A sensor's brass lip is rolled over a black plastic connector, and water must not creep in between them. Define the seal for that joint; 20,000 sensors a year need it. Heights count from the crest of the lip.

- Lip: its outside is rounded at 2.6 radius, and its inner edge is 18.2 across.
- Connector: a round deck 17.4 across rises through the lip to 0.5 above the crest. The gap between them is 0.4 wide and 0.8 deep.
- A neck rises from the deck, 16.6 across at its widest and 10.8 across its two flats.
- Ten staked dents in the lip reach out to 20.6 across and must be covered.
- IP65, oil mist, -20 to 80 °C, brass and plastic expanding differently.
- The electronics are already inside and calibrated.

Brass and plastic move against each other with temperature, so the seal must stretch and stick to both: silicone. It is metered from a needle with the socket upward and cures in place, which spares the finished electronics any moulding pressure.

The gap itself is the gutter. The bead fills it, then spreads outward over the lip to 21.4 across, 0.4 beyond the dents on each side. Inward it laps the deck, to 15.2 across where the neck's flats leave room and up to the neck elsewhere. Its top is a single low arc, about 0.6 thick over the lip's inner edge, so there is no upright wall for the wet silicone to hold.

The model, in FreeCAD:

```python
"""Sealant bead. Heights here count from 12.5 below the crest of the lip, which stands at CUP_H."""

from math import sqrt

import FreeCAD as App
import Part
from FreeCAD import Vector

CUP_D, CUP_H, LIP_R = 23.4, 12.5, 2.6
LIP_T = 0.8
STAKE_PAIRS, STAKE_PITCH, STAKE_W, STAKE_D, STAKE_DEPTH = 5, 3, 1.5, 20.6, 0.2  # keep the connector from turning, under the bead
LIP_BORE = CUP_D - 2 * LIP_R
LIP_Z = CUP_H - LIP_R
SHROUD_D = 16.6
NECK_AF, DECK_Z = 10.8, 13
DECK_D = LIP_BORE - 0.8
ROOT_R = 0.3
BEAD_D, BEAD_BORE, BEAD_TOP = 21.4, 15.2, 13.1


def on_lip(radius, drop=0):
    """The point of the rolled lip's top at one radius, or one below it."""
    return Vector(radius, 0, LIP_Z + sqrt(LIP_R ** 2 - (radius - LIP_BORE / 2) ** 2) - drop)


def turned(edges):
    """Revolves an outline in the XZ plane about the axis."""
    return Part.Face(Part.Wire(edges)).revolve(Vector(0, 0, 0), Vector(0, 0, 1), 360)


# The bead lies on the deck and the lip, and fills the gap between them
start, edge = Vector(BEAD_BORE / 2, 0, DECK_Z), on_lip(BEAD_D / 2)
sides = Part.makePolygon([
    start,
    Vector(DECK_D / 2, 0, DECK_Z),
    Vector(DECK_D / 2, 0, CUP_H - LIP_T),
    Vector(LIP_BORE / 2, 0, CUP_H - LIP_T),
    on_lip(LIP_BORE / 2),
])
under = Part.Arc(on_lip(LIP_BORE / 2), on_lip(STAKE_D / 2), edge).toShape()
top = Part.Arc(edge, Vector(LIP_BORE / 2, 0, BEAD_TOP), start).toShape()
bead = turned(sides.Edges + [under, top])

# Foot of the connector's neck, with its rounded roots
y, z, x = NECK_AF / 2, DECK_Z + ROOT_R, -SHROUD_D
bend = ROOT_R * (1 - sqrt(0.5))
foot = Part.Wire([
    Part.makeLine(Vector(x, -y - ROOT_R, DECK_Z), Vector(x, y + ROOT_R, DECK_Z)),
    Part.Arc(Vector(x, y + ROOT_R, DECK_Z), Vector(x, y + bend, DECK_Z + bend), Vector(x, y, z)).toShape(),
    Part.makeLine(Vector(x, y, z), Vector(x, -y, z)),
    Part.Arc(Vector(x, -y, z), Vector(x, -y - bend, DECK_Z + bend), Vector(x, -y - ROOT_R, DECK_Z)).toShape(),
])
neck = Part.Face(foot).extrude(Vector(2 * SHROUD_D, 0, 0))
neck = neck.common(Part.makeCylinder(SHROUD_D / 2, ROOT_R, Vector(0, 0, DECK_Z)))
bead = bead.cut(neck)

# The bead also fills the lip's staked strips; the ring reaches up into the bead
inner, outer = LIP_BORE / 2, STAKE_D / 2
gap_middle = (DECK_D + LIP_BORE) / 4
floor = Part.Arc(on_lip(inner, STAKE_DEPTH), on_lip((inner + outer) / 2, STAKE_DEPTH), on_lip(outer, STAKE_DEPTH)).toShape()
cover = Part.makePolygon([
    on_lip(outer, STAKE_DEPTH),
    on_lip(outer, -STAKE_DEPTH / 2),
    Vector(gap_middle, 0, (CUP_H + BEAD_TOP) / 2),
    Vector(gap_middle, 0, CUP_H - STAKE_DEPTH),
    on_lip(inner, STAKE_DEPTH),
])
ring = turned([floor] + cover.Edges)
stakes = []
for i in range(STAKE_PAIRS):
    middle = (i - (STAKE_PAIRS - 1) / 2) * STAKE_PITCH
    strip = Part.makeBox(STAKE_W, 2 * CUP_D, 2 * CUP_H, Vector(middle - STAKE_W / 2, -CUP_D, 0))
    stakes += ring.common(strip).Solids

result = bead.multiFuse(stakes).removeSplitter()
Part.show(result)
```
